A robot's hand is built on a 3 mm disc, and this part carries that disc on the wrist's turning flange. The flange is 40 mm across, with four M3 threads on a 30 mm circle, at 45 degrees to the vertical when the hand is upright, and a 14 mm spigot 3 mm high; the disc lies flat on the part's other face and has clearance holes for M4 screws 25 mm to each side and 30 mm above and below the axis, with their heads on the hand's side. A 16 mm motor passes through the part's plane 29 mm above the axis, the whole turns inside a sleeve of 111 mm bore, and a visitor's lean puts 12 N m of bending on it at any roll angle; four a year, indoors.

A full disc would hit the motor, so the part is a 40 mm hub with four arms 12 mm wide, one to each screw. The arms pass the motor with 4.5 mm to spare and the hub with 1 mm.

At the worst roll angle the bending falls on two diagonal screws, 78 mm apart: 12 N m / 78 mm is 154 N an arm. Each arm stands 19 mm beyond the flange and is 4 mm thick, so 154 x 19 / 32 mm³ = 91 MPa, against about 240 for 6061-T6. The 4 mm also gives the M4 screws a full diameter of thread.

The spigot centres the hub in a 14 mm hole. The four M3 screws are countersunk, because the hand's disc lies flat over them. The outline is laser-cut and the holes are drilled in a jig.

CAD program (CadQuery, mm):

```python
"""Wrist spider."""

import math
import cadquery as cq

CLEAR = {2: 2.4, 3: 3.4, 4: 4.5, 5: 5.5, 6: 6.6, 8: 9}  # ISO 273 clearance holes
SUNK_HEAD = 2.24  # ISO 10642: head over thread diameter
FLANGE_D = 40
FLANGE_BOLT_R = 15
SPIDER_T = 4
HAND_SCREWS = (50, 60)

width, height = HAND_SCREWS
arm_length = math.hypot(width, height) + 12
arm_angle = math.degrees(math.atan2(height, width))

spider = cq.Workplane("XY").circle(FLANGE_D / 2).extrude(SPIDER_T)
for angle in (arm_angle, -arm_angle):
    spider = spider.union(cq.Workplane("XY").slot2D(arm_length, 12, angle).extrude(SPIDER_T))

spider = (
    spider.faces(">Z")
    .workplane(origin=(0, 0, SPIDER_T))
    .hole(14)
    .rarray(width, height, 2, 2)
    .hole(4)
    .polarArray(FLANGE_BOLT_R, 45, 360, 4)
    .cskHole(CLEAR[3], SUNK_HEAD * 3, 90)
)

result = spider
```
